Seal the lid of a robot joint against dust and cleaning splashes; it is opened now and then for service. The housing's rim is 90 mm outside and 85 mm inside, with a 0.5 mm chamfer on the inner edge. Just inside it, flush with the rim, stand four small threaded pillars on an 81.2 mm circle, at 45 degrees to the axes. Their M2 screws pull the lid down until 0.85 mm remains between it and the rim. The lid's underside is flat from 71 mm to the outer edge. The housing is warm to the touch in use. Quantity: 300 a year.

Only four M2 screws close this joint, so the seal must be soft. I take 1 mm silicone sheet: in the 0.85 mm gap it is squeezed by 15%, and it bears the warmth and repeated opening.

The rim's flat is barely 2 mm wide, too little for a groove and a cord. A flat ring needs no groove. It is 89.4 mm outside, so nothing shows or bulges past the housing, and 74 mm inside. That makes it wide enough to lie over the pillars as well, where four 2.4 mm holes let the screws through.

Laser cutting needs no tool, and 300 a year don't ask for one.

CAD program (FreeCAD, mm):

```python
"""Large gasket."""

import math

import FreeCAD as App
import Part
from FreeCAD import Vector

CLEAR = {2: 2.4, 2.5: 2.9, 3: 3.4, 4: 4.5, 5: 5.5, 6: 6.6, 8: 9}
RING_W = 7.5
GASKET_T = 1

d = 90
r = d / 2
ring_r = r - 4.4


def polar(r, angle):
    return r * math.cos(math.radians(angle)), r * math.sin(math.radians(angle))


def evenly(n, first=0):
    return [first + 360 * k / n for k in range(n)]


def rod(d, low, high, x=0, y=0):
    return Part.makeCylinder(d / 2, high - low, Vector(x, y, low))


holes = [rod(2 * (r - RING_W - 0.5), -1, GASKET_T + 1)]
for angle in evenly(4, 45):
    x, y = polar(ring_r, angle)
    holes.append(rod(CLEAR[2], -1, GASKET_T + 1, x, y))

gasket = rod(d - 0.6, 0, GASKET_T).cut(holes)

result = gasket
Part.show(result)
```
